Two of these a year join a one-way clutch bearing to a skate wheel on the rear axle of an indoor robot, one at each side. With the clutch's inboard face as datum, the clutch is 22 mm outside and 9 mm wide, with a keyway 2 mm wide and 0.6 mm deep for a round-ended 2 x 2 x 8 mm key; the wheel's face stands at 10 mm, the wheel is 24 mm thick and has six 6.1 mm through holes on a 32 mm circle, a bearing block ends 3 mm inboard of the datum, and the floor is 32 mm below the axis. Up to 1.1 N m passes through one hub, and the left one must also trip a magnetic switch, 2 mm inboard of the datum and 16 mm from the axis, three times a turn.

The wheel's own holes can take the torque. Three printed dogs, 5.8 mm thick and 6 mm long, enter every second hole. Each bears 1.1/(3 x 0.016) = 23 N, under 1 MPa in shear. In the other three places M3 inserts take long screws through the wheel, which only hold the hub against it.

The body is a disc of 44 x 10 mm, which fills the space from the clutch's face to the wheel and clears the floor by 10 mm. I print it solid in PETG, dogs upward, and ream the clutch's seat to 21.94 mm for a light press. The key slot is 2.2 mm wide and leaves a 1 mm floor on the inboard side. The key's ends are round, so it bears on 1.4 x 6 mm of plastic: 94 N, or 11 MPa.

Three pockets of 4.3 x 2 mm lie behind the dogs, 16 mm from the axis, for 4 x 2 mm magnets. Both hubs have them, so one print file serves both sides.

The part in OpenSCAD (millimetres):

```openscad
// Drive hub. Keyed to a clutch's outer ring, dogged and screwed to a rear wheel; z = 0 looks at the axle block.

$fn = 96;
eps = 0.01;

WHEEL_HOLES = 6;
WHEEL_HOLE_R = 16;
WHEEL_HOLE_D = 6.1;
EDGE_BREAK = 0.4;
CLUTCH = [8, 22, 9];
TIGHT = 0.06;  // a seat in plastic is reamed or bored this much under its bearing; a flange, shoulder or key carries the load
SHIM_T = 1;
DRIVE_HUB_D = 44;
DRIVE_HUB_T = CLUTCH[2] + SHIM_T;
KEY = 2;
CLUTCH_KEYWAYS = [1, 0.6];  // depth in the inner and the outer ring
HUB_KEY_R = CLUTCH[1] / 2 - CLUTCH_KEYWAYS[1];
HUB_KEY_ANGLE = 90;
KEY_PLAY = 0.2;
HUB_INSERT = [3, 6];
DOG_D = WHEEL_HOLE_D - 0.3;  // three dogs in the wheel's holes carry the torque; the screws only hold the hub to it
DOG_L = 6;
MAGNET = [4, 2];  // in the left hub alone, as the robot carries a compass on its right; all with the north pole outward
MAGNET_PLAY = 0.3;

function polar(r, angle) = [r * cos(angle), r * sin(angle)];

HUB_SCREWS = [for (k = [1 : 2 : WHEEL_HOLES - 1]) polar(WHEEL_HOLE_R, 360 * k / WHEEL_HOLES)];
DOGS = [for (k = [0 : 2 : WHEEL_HOLES - 1]) polar(WHEEL_HOLE_R, 360 * k / WHEEL_HOLES)];
MAGNETS = DOGS;

bore = CLUTCH[1] - TIGHT;

module at(points) {
    for (p = points) translate(p) children();
}

// Cone that breaks the mouth of a bore at z = 0; the bore lies toward -z.
module lead_in(d, size = 0.4) {
    translate([0, 0, -size - eps])
        cylinder(r1 = d / 2 - eps, r2 = d / 2 + size + eps, h = size + 2 * eps);
}

module disc() {
    r = DRIVE_HUB_D / 2;
    rotate_extrude()
        polygon([
            [0, 0],
            [r - EDGE_BREAK, 0],
            [r, EDGE_BREAK],
            [r, DRIVE_HUB_T - EDGE_BREAK],
            [r - EDGE_BREAK, DRIVE_HUB_T],
            [0, DRIVE_HUB_T]
        ]);
}

// Stands on z = 0, with a root that sinks into the hub.
module dog(root = 1) {
    r = DOG_D / 2;
    c = 2 * EDGE_BREAK;
    rotate_extrude()
        polygon([[0, -root], [r, -root], [r, DOG_L - c], [r - c, DOG_L], [0, DOG_L]]);
}

module keyway() {
    rotate([0, 0, HUB_KEY_ANGLE])
        translate([0, -(KEY + KEY_PLAY) / 2, DRIVE_HUB_T - CLUTCH[2]])
            cube([HUB_KEY_R + KEY + KEY_PLAY / 2, KEY + KEY_PLAY, CLUTCH[2] + eps]);
}

difference() {
    union() {
        disc();
        translate([0, 0, DRIVE_HUB_T]) at(DOGS) dog();
    }
    translate([0, 0, -eps]) {
        cylinder(d = bore, h = DRIVE_HUB_T + 2 * eps);
        at(HUB_SCREWS) cylinder(d = HUB_INSERT[0] + 1, h = DRIVE_HUB_T + 2 * eps);
        at(MAGNETS) cylinder(d = MAGNET[0] + MAGNET_PLAY, h = MAGNET[1] + eps);
    }
    translate([0, 0, DRIVE_HUB_T]) lead_in(bore, 0.3);
    keyway();
}
```
